At each end of an AA cell in a toy's holder, a contact takes current from the cell to a soldered wire. It mounts on a plastic end post, whose inner top edge is the datum. The post is 1.24 mm thick at the top and thickens by 0.02 mm for each millimetre down; its top has a seat 9.2 mm wide. The cell's axis is 5.6 mm below the datum, and the cell presses on the contact with up to 6 N, directly or through a spring soldered to it. Solder joints are made 13 mm down on the cell's side. A cover leaves 1.9 mm above the post and 2.0 mm behind the datum. Current is 0.45 A, briefly 1 A. Bench hands fit the contacts without screws or glue; 100,000 are needed a year, for indoor use.

The post already backs the contact against the cell's push, so the contact only has to stay on and conduct. I stamp it from 0.3 mm brass as a U that slides over the post. Brass solders well and has enough spring; nickel plating keeps the touching face clean.

The U's gap is 1.4 mm at the bridge, which clears the 1.24 mm top of the post. A plain U with a gap of 1.15 mm all the way up wouldn't go home: the short bridge can't stretch by 0.1 mm, so the U would jam on the post's top edges, and a straight back leg has no lead-in. So the 6 mm back leg leans in to a gap of 1.15 mm at 5.2 mm down, and flares out again by 0.2 mm over its last 0.8 mm, to a mouth of 1.35 mm that passes over the post's top. It is tight by 0.2 mm near the leg's end only, and the grip grows as it goes on. The post is 1.35 mm thick there, and the bent leg tips the flare out by up to 0.05 mm more, so the flare reaches at most 1.35 + 0.2 + 0.05 + 0.3 = 1.9 mm behind the datum, inside the 2.0 mm that the cover leaves.

At 9 mm wide it fits the seat, which stops it from shifting sideways. The front leg is 15 mm long: it covers the cell's axis and reaches down to a 1.6 mm solder eye at 13 mm. With 2.7 mm² of brass, 1 A causes no heating that matters.

CAD program (CadQuery, mm):

```python
"""Cell contact. A U that grips an end post and is shut in by the cover; the origin is the top of the post's inner face, the cell lies toward -y."""

import cadquery as cq

CLIP_W, CLIP_T, CLIP_R, CLIP_FRONT, CLIP_BACK, CLIP_GAP = 9, 0.3, 0.3, 15, 6, 1.4
CLIP_PINCH, CLIP_PINCH_AT, CLIP_FLARE = 1.15, 5.2, 0.2  # the back leg leans in to this gap, that far down, then flares out as a lead-in
CLIP_EYE, CLIP_EYE_Z = 1.6, -13

t, r = CLIP_T, CLIP_R
slope, mouth = (CLIP_GAP - CLIP_PINCH) / CLIP_PINCH_AT, CLIP_PINCH + CLIP_FLARE  # of the back leg

# (y, z) corners; (y, z, radius) rounds one
corners = [
    (-t, -CLIP_FRONT),
    (0, -CLIP_FRONT),
    (0, 0, r),
    (CLIP_GAP, 0, r),
    (CLIP_PINCH, -CLIP_PINCH_AT, r + t),
    (mouth, -CLIP_BACK),
    (mouth + t, -CLIP_BACK),
    (CLIP_PINCH + t, -CLIP_PINCH_AT, r),
    (CLIP_GAP + t + slope * t, t, r + t),
    (-t, t, r + t),
]

clip = (
    cq.Workplane("YZ")
    .workplane(offset=-CLIP_W / 2)
    .polyline([c[:2] for c in corners])
    .close()
    .extrude(CLIP_W)
)
for y, z, radius in (c for c in corners if len(c) > 2):
    clip = clip.edges(cq.selectors.NearestToPointSelector((0, y, z))).fillet(radius)

# solder eye
eye = cq.Workplane("XZ", origin=(0, 0, CLIP_EYE_Z)).circle(CLIP_EYE / 2).extrude(0.5, both=True)

result = clip.cut(eye)
```
